Upper shell of a robotic mower, in sun and rain; 30,000 a year. Positions are x/y in mm from the ground under the rear axle's middle, x forward, z up.

- It rests on posts at 345.7/±151.7 and 380.3/±118.3 (z 138.5) and 234/±30 (z 199.5), over an electronics lid with a hump to z 195.
- A console, x 52–187, y ±42, stands through it.
- A snap-in hatch, x 203–266, y ±45, z 202–208, covers the screws at 234/±30; its two hooks catch at x 213 and 255.
- Edge cutter on axis 186/−176: three screws from 30°, radius 40.3, face z 130; its 62 mm knob comes through at z 172.
- Bumper, roof z 125.5–128, slides 7.5 back on 230/185, 366/−184, 404/±160.
- Side guard: 262/−174, 318/−182 (z 128), 128/−148 (z 168).
- Charging socket: 442/±49, z 128.
- Hood, screwed from below: 200/158, 296/±158, 420/±108.
- Magnets on the caster stems, 363/±135, top z 146.5, are sensed from above, by boards that must be kept from the casters' spray.
- Two rain-sensor pins, 8 apart, at 246/178.

So many things hang on this shell that one moulding pays: each post is then in its right place without a bracket. ASA keeps its colour and toughness in the sun. Walls are 2.5 mm.

- A flat tray at z 141 lies under the hood and ties the posts together. Toward the rear the shell rises over the lid's hump.
- The edge cutter hangs in a raised turret. Its opening is 62.6 mm for the 62 mm knob, and three marks on top show the heights.
- The bumper's posts end at z 125.1, 0.4 mm below its roof. Screws and washers close on the posts, so the bumper hangs loose enough to slide.
- Over each caster stem the tray forms a closed dome. Its roof is 1.2 mm thick and clears the magnet by 0.5 mm, so the sensor reads through plastic and no spray comes up past the stem. But between the tray and the electronics tub a slot about 9 mm wide stays open, and the lid's rim, 9 mm above the tray, roofs only part of it; the 11 mm cable holes at 413/−62 and 280/136 are open too. Spray can come in there, and the sensor boards are lacquered only against damp, so they are not yet kept from it. Both boards must be cast in resin together with their cables' ends, at most 3 mm deep on the underside, which is 3.3 mm above the dome.
- The rain pins stand in a small well. An overflow tube keeps the puddle 2 mm deep.

The part in build123d (millimetres):

```python
"""Top cover."""

from math import atan2, cos, radians, sin, tan
from build123d import *

ADD, CUT, COMMON = Mode.ADD, Mode.SUBTRACT, Mode.INTERSECT
SIDES = (-1, 1)  # right, left


def both(points):
    """Places on the left, each followed by its twin on the right."""
    return [(x, side * y) for x, y in points for side in (1, -1)]


def around(radius, count, start=0, centre=(0, 0)):
    return [(centre[0] + radius * cos(radians(start + 360 * k / count)), centre[1] + radius * sin(radians(start + 360 * k / count))) for k in range(count)]


def whole(half):
    """The corners (x, y, radius) of a symmetric plan, from those of its left half."""
    return half + [(x, -y, r) for x, y, r in reversed(half) if y]


def oblong(x0, x1, y0, y1, radius=0):
    return [(x1, y1, radius), (x0, y1, radius), (x0, y0, radius), (x1, y0, radius)]


WALL = 2.5
DRAFT = 1
BOSS, PILOT, CLEAR = 8.4, 3.3, 4.6  # for thread-forming screws of 4.2
SMALL_BOSS = 6
SMALL_PILOT = 2.3
BOARD = 1.6
GRIP = 0.08
TUB_PLAN = whole([(400, 70, 15), (350, 118, 20), (80, 118, 12), (58, 140, 12), (-52, 140, 12), (-66, 85, 12), (-108, 85, 12), (-128, 65, 12)])
RIM = 156
RIM_OUT = 7
EARS = [(409.5, 0), *both([(382.5, 102), (310, 129), (232, 129), (150, 129), (43, 151), (-41, 151), (-125.5, 83)]), (-136.5, 0)]
LID, LID_TOP, HUMP = 3, 195, oblong(-92, 258, -72, 72, 20)
PORTS = {  # the lid's sealed sockets: place, and the way that the plug's cable leaves
    "edge": (302, -98, 180), "right caster": (328, -98, -90), "charge": (312, -72, 0), "rain": (302, 98, 90), "left caster": (328, 98, 90), "pod": (312, 72, 0), "key": (30, 86, 180),
}
BOOT_Z = 20
NOSE_NOTCH, RAIN_HOLE = (413, -62), (280, 136)
CASTER_X = 363
CASTER_Y = 135
STEM_TOP = 143.5
SOCKET_TURN = 46
SOCKET_POSTS = both([(0, 24)])
EDGE_X = 186
EDGE_Y = -176
TURRET_R = 46
TURRET_Z = 166
TURRET_TOP = 172
KNOB_R = 31
KNOB_TURN = 60
GUIDE_SCREWS = around(40.3, 3, 30)
BAND_Z, TRAY_Z, RAIL_Z, CHANNEL_Z, COVER_REAR = 130, 141, 222, 208, 89
FLANK = [(203.5, 146.5), (163, 181), (89, RAIL_Z)]  # three points of the arc, y and z
COVER_PLAN = whole([(465, 0, 1200), (459, 102, 30), (389, 200, 64), (152, 200, 8), (124, 163, 25), (COVER_REAR, 163, 4)])
HOOD_EDGE = [(168, 208, 0), (120, 171, 8), (123, 153, 6), (153, 146, 20), (243, 147, 14), (272, 108, 14), (276, 0, 800), (272, -108, 14), (238, -163, 12), (238, -195, 6), (258, -209, 0)]
HOOD_SCREWS = [(200, 158), *both([(296, 158), (420, 108)])]
HATCH, HATCH_Z, HATCH_X, HATCH_HOOK = oblong(203, 266, -45, 45, 7), 202, 234, 21
HATCH_SCREWS = both([(HATCH_X, 30)])
HATCH_NOTCH = oblong(234, 249, -61, -50)
RAIN_AT, RAIN_PORT, RAIN_Z, RAIN_PINS = (246, 178), oblong(-12, 12, -12, 12, 6), 152, (-4, 4)
SIDE_PANEL = [(COVER_REAR + 5, 120), (127, 120), (127, 152), (COVER_REAR + 5, 163)]  # the raised field beside each wheel, x and z
SKIRT_TOP = 128
LEDGE_Z = 93.5
BUMPER_POSTS = [(230, 185), (366, -184), *both([(404, 160)])]
GUARD_SCREWS = [(262, -174), (318, -182)]
GUARD_WELL = (128, -148, 168)
SOCKET_Z = 118
SOCKET_LUGS = both([(442, 49)])
CONSOLE = oblong(52, 187, -42, 42, 12)
HALL_HOLES = (-12, 12)
HALL_CHIP = (0, 3)
HALL_COVER = [(CASTER_X, side * CASTER_Y, 151.5, 90 + side * SOCKET_TURN, True) for side in SIDES]  # over the casters' stems


def hall_place(x, y, z, turn, down):
    return Pos(x, y, z + BOARD * down) * Rot(Z=turn) * Rot(Y=180 * down) * Pos(0, -HALL_CHIP[1])


def hall_screws(boards):
    """The tops of their bosses."""
    return [(*tuple((hall_place(*board) * Pos(x, 0)).position)[:2], board[2]) for board in boards for x in HALL_HOLES]


def caster_place(side):
    return Pos(CASTER_X, side * CASTER_Y) * Rot(Z=side * SOCKET_TURN)


def on_casters(points):
    return [tuple((caster_place(side) * Pos(point)).position)[:2] for side in SIDES for point in points]


def shifted(points, by):
    return [(x + by[0], y + by[1]) for x, y in points]


def contour(corners, z=0, inset=0):
    """A closed line at height z through corners (x, y) or (x, y, radius), moved inward by inset."""
    points = [Vector(c[0], c[1], z) for c in corners]
    hand = 1 if sum(a.cross(b).Z for a, b in zip(points, points[1:] + points[:1])) > 0 else -1
    turns = []
    for k, point in enumerate(points):
        arrive, leave = (point - points[k - 1]).normalized(), (points[(k + 1) % len(points)] - point).normalized()
        bend = atan2(arrive.cross(leave).Z, arrive.dot(leave))
        point += Vector(0, 0, hand).cross(arrive + leave) * (inset / (1 + cos(bend)))
        radius = corners[k][2] if len(corners[k]) > 2 else 0
        radius = radius and max(radius - inset * hand * (1 if bend > 0 else -1), 0.5)
        reach = radius * tan(abs(bend) / 2)
        turns.append((point - arrive * reach, point + (leave - arrive).normalized() * radius * (1 / cos(bend / 2) - 1) if radius else None, point + leave * reach))
    edges = []
    for turn, following in zip(turns, turns[1:] + turns[:1]):
        if turn[1] is not None:
            edges.append(Edge.make_three_point_arc(*turn))
        edges.append(Edge.make_line(turn[2], following[0]))
    return Wire(edges)


class Lofted(BasePartObject):
    """A solid through closed lines."""

    def __init__(self, lines, smooth=False, mode=ADD):
        super().__init__(Solid.make_loft(lines, ruled=not smooth), mode=mode)


class Drafted(Lofted):
    """A plan raised through levels (height, inset)."""

    def __init__(self, corners, *levels, plane=Plane.XY, mode=ADD):
        super().__init__([plane * contour(corners, z, inset) for z, inset in levels], mode=mode)


class Turned(BasePartObject):
    """A section (r, z) or (r, z, radius) revolved about z."""

    def __init__(self, section, mode=ADD):
        super().__init__(Solid.revolve(Face(Plane.XZ * contour(section)), 360, Axis.Z), mode=mode)


class Post(Turned):
    """A boss, or with CUT a cored hole: d across at its tip, wider toward its root."""

    def __init__(self, d, tip, root, draft=DRAFT, mode=ADD):
        super().__init__([(0, tip), (d / 2, tip), (d / 2 + abs(root - tip) * tan(radians(draft)), root), (0, root)], mode=mode)


class Bore(Post):
    """A parallel hole or seat."""

    def __init__(self, d, start, end):
        super().__init__(d, start, end, draft=0, mode=CUT)


class Pilot(Turned):
    """The cored hole for a thread-forming screw, with a lead-in at its mouth."""

    def __init__(self, d, floor, mouth):
        way, lean = (1 if mouth > floor else -1), abs(mouth - floor) * tan(radians(0.55)) / 2
        super().__init__([(0, floor), (d / 2 - lean, floor), (d / 2 + lean, mouth - way * 0.5), (d / 2 + lean + 0.4, mouth), (0, mouth)], mode=CUT)


def flat(corners, plane=Plane.XY):
    """A sketch of one closed line."""
    return plane * Face(contour(corners))


def saddle(inset, drop):
    """The roof between the two curved flanks, which falls away to the rear."""
    flank = [(y, z - 1.2 * drop) for y, z in FLANK]
    top = flank[-1][1]
    right = [(-y, z) for y, z in flank]
    with BuildPart() as body:
        section = Wire([Edge.make_three_point_arc(*flank), Edge.make_line(flank[-1], right[-1]), Edge.make_three_point_arc(*right), *Wire.make_polygon([right[0], (right[0][0], 90), (flank[0][0], 90), flank[0]], close=False).edges()])
        extrude(Plane.YZ.offset(COVER_REAR - 10) * Face(section), 210, dir=(1, 0, 0))
        side = [(70, 90), (70, 194 - drop), (152, top - 0.2, 110), (257 - inset / 2, top - 0.2), (285 - inset / 2, top - 27), (285, 90)]
        extrude(flat(side, Plane.XZ), 220, both=True, mode=COMMON)
    return body.part


def cover_body(wall):
    """The top cover as a solid, or with a wall the room inside it."""
    low = LEDGE_Z + 2.5 - wall
    with BuildPart() as roof:
        add(saddle(wall, wall))
        Drafted([(60, 230), (200, 230), *HOOD_EDGE[:-1], (258, -209), (250, -230), (60, -230)], (low, wall - 1.2), (RAIL_Z + 1, wall + 1), mode=COMMON)
        channel = whole([(290, 57, 0), (150, 57, 60), (70, 88, 0)])
        Drafted(channel, (CHANNEL_Z - wall, 2 - wall), (RAIL_Z + 1, -wall), mode=CUT)
        Drafted(HATCH_NOTCH, (CHANNEL_Z + 2.5 - wall, 0.5 - wall), (RAIL_Z + 1, -wall), mode=CUT)
    with BuildPart() as ledge:  # under the hood's left tail
        add(saddle(wall, wall + 4))
        Drafted(oblong(70, 186, 120, 230), (low, wall - 1.5), (RAIL_Z, wall + 0.5), mode=COMMON)
    with BuildPart() as body:
        with Locations((270, 0, low)):
            Box(420, 440, TRAY_Z - wall - low, align=(Align.CENTER, Align.CENTER, Align.MIN))
        add([roof.part, ledge.part])
        Drafted(COVER_PLAN, (low - 1, wall - 0.6), (RAIL_Z + 1, wall + 1.7), mode=COMMON)
        with Locations((EDGE_X, EDGE_Y)):
            Post(2 * (TURRET_R + 0.5 + wall), TURRET_Z - wall, RAIL_Z + 1, draft=2, mode=CUT)
            Post(2 * (TURRET_R - 0.5 - wall), TURRET_Z - wall, low)
            Turned([(0, TURRET_Z - wall - 1), (TURRET_R - 1.5 - wall, TURRET_Z - wall - 1), (TURRET_R - 1.6 - wall, TURRET_Z - wall + 1), (36 - wall / 2, TURRET_TOP - wall), (0, TURRET_TOP - wall)])
        Drafted(HATCH, (HATCH_Z - wall, 0.2 - wall), (CHANNEL_Z + 1, -wall), mode=CUT)
    return body.part


under = TRAY_Z - WALL
with BuildPart() as port:  # the rain sensor's well, which rises into the hood's window
    with Locations(RAIN_AT):
        Drafted(RAIN_PORT, (TRAY_Z - 1, -2.6), (185, -1.8))
    add(saddle(0, 3.5), mode=COMMON)
with BuildPart() as panels:
    Drafted(COVER_PLAN, (BAND_Z, -0.8), (170, -0.1))
    Drafted(COVER_PLAN, (BAND_Z, 1.5), (170, 2.2), mode=CUT)
    extrude(flat(SIDE_PANEL, Plane.XZ), 200, both=True, mode=COMMON)
with BuildPart() as room:
    add(cover_body(WALL))
    with Locations(*shifted(GUIDE_SCREWS, (EDGE_X, EDGE_Y))):
        Post(BOSS - 0.4, BAND_Z, TURRET_TOP, draft=0.6, mode=CUT)
    with Locations(GUARD_WELL[:2]):
        Post(BOSS, GUARD_WELL[2], RAIL_Z, mode=CUT)
with BuildPart() as cover:
    add(cover_body(0))
    add(room.part, mode=CUT)
    add(panels.part)
    # the band stops above the skirts, and goes down only behind the bumper's notch
    extrude(flat([(-240, 80), (-240, BAND_Z), (-128, BAND_Z), (-103, LEDGE_Z + 2), (103, LEDGE_Z + 2), (128, BAND_Z), (240, BAND_Z), (240, 80)], Plane.YZ), 480, dir=(1, 0, 0), mode=CUT)
    Drafted(oblong(70, 420, -135, 135), (80, 0), (BAND_Z, 0), mode=CUT)
    Drafted(oblong(440, 480, -42.3, 42.3), (80, -1), (SOCKET_Z + 16.3, 0), mode=CUT)
    # room for the lid and its screws
    Drafted(TUB_PLAN, (BAND_Z - 1, -RIM_OUT - 2.2), (RIM + LID + 2, -RIM_OUT - 1.5), mode=CUT)
    Drafted(HUMP, (RIM + LID, -5.5), (LID_TOP + 1, -2), mode=CUT)
    with Locations(*[ear for ear in EARS if ear[0] > COVER_REAR]):
        Post(14.5, RIM + LID + 4.2, BAND_Z - 1, mode=CUT)
    with Locations(Pos(PORTS["edge"][:2])):  # an arch for the edge motor's cable
        Drafted(oblong(-40, -20, -4, 4), (RIM, -1), (RIM + LID + BOOT_Z + 4, 0), mode=CUT)
    with Locations(*both([(CASTER_X, CASTER_Y)])):  # a dome over each caster's nut and magnet keeps spray from its Hall board
        Post(20.4, STEM_TOP + 1.5, TRAY_Z - 1)
        Post(12.4, STEM_TOP + 4.7, STEM_TOP)
        Post(17, STEM_TOP, under - 1, mode=CUT)
        Post(9.6, STEM_TOP + 3.5, STEM_TOP - 1, mode=CUT)
    with Locations(*[spot[:2] for spot in hall_screws(HALL_COVER)]):
        Post(SMALL_BOSS, HALL_COVER[0][2], TRAY_Z - 0.5)
        Pilot(SMALL_PILOT, TRAY_Z + 1, HALL_COVER[0][2])
    with Locations(*on_casters(SOCKET_POSTS), *HOOD_SCREWS):
        Bore(CLEAR, under - 1, TRAY_Z + 1)
    with Locations(NOSE_NOTCH, RAIN_HOLE):
        Bore(11, under - 1, TRAY_Z + 1)
    # console, hatch and knob
    Drafted(CONSOLE, (LID_TOP - 2, -2), (RAIL_Z, -2.5), mode=CUT)
    with Locations(*HATCH_SCREWS):
        Bore(CLEAR, HATCH_Z - 4, HATCH_Z + 1)
    with Locations((HATCH_X, 0)), PolarLocations(HATCH_HOOK, 2):
        Drafted(oblong(-3, 0.05, -4.5, 4.5), (HATCH_Z - WALL, 0), (HATCH_Z + 1, -0.06), mode=CUT)
    with Locations((EDGE_X, EDGE_Y)):
        Bore(2 * KNOB_R + 0.6, TURRET_Z - 4, TURRET_TOP + 1)
        with Locations(*GUIDE_SCREWS):
            Pilot(PILOT, TURRET_Z - 0.5, BAND_Z)
        with PolarLocations(39.5, 3, -90 - KNOB_TURN, 3 * KNOB_TURN), Locations(Pos(0, 0, 170.3) * Rot(Y=30)):
            Box(5, 1.4, 1.4, mode=CUT)  # the three height marks
    for start in (-90 - KNOB_TURN, -90):  # and the arcs between them
        groove = Pos(EDGE_X, EDGE_Y) * Rot(Z=start + 8) * flat([(38.8, 171.5), (39, 169.7), (40, 169.1), (40.2, 171.5)], Plane.XZ)
        revolve(groove, Axis((EDGE_X, EDGE_Y, 0), (0, 0, 1)), KNOB_TURN - 16, mode=CUT)
    # posts for the bumper, the guard and the nose socket
    with Locations(*BUMPER_POSTS):
        Post(BOSS, SKIRT_TOP - WALL - 0.4, under + 0.5, draft=0.6)
        Post(BOSS, TRAY_Z + 3, TRAY_Z - 0.5)
        Pilot(PILOT, TRAY_Z + 0.5, SKIRT_TOP - WALL - 0.4)
    with Locations(*GUARD_SCREWS, *SOCKET_LUGS):
        Post(BOSS, SKIRT_TOP, under + 0.5)
        Post(BOSS, TRAY_Z + 3.5, TRAY_Z - 0.5)
        Pilot(PILOT, TRAY_Z + 1.5, SKIRT_TOP)
    with Locations(GUARD_WELL[:2]):
        Pilot(PILOT, GUARD_WELL[2] + 16, GUARD_WELL[2])
    add(port.part)
    with Locations(RAIN_AT):
        Drafted(RAIN_PORT, (RAIN_Z, 1), (190, 0.3), mode=CUT)
        Drafted(RAIN_PORT, (under - 1, 0), (RAIN_Z - 3, 0.4), mode=CUT)
        with Locations(*[(x, 0) for x in RAIN_PINS]):
            Bore(2.5 - GRIP, RAIN_Z - 4, RAIN_Z + 1)
        with Locations((0, -6)):  # an overflow keeps the puddle 2 deep
            Post(6, RAIN_Z + 2, RAIN_Z - 1)
            Bore(3, RAIN_Z - 4, RAIN_Z + 3)

result = cover.part
```
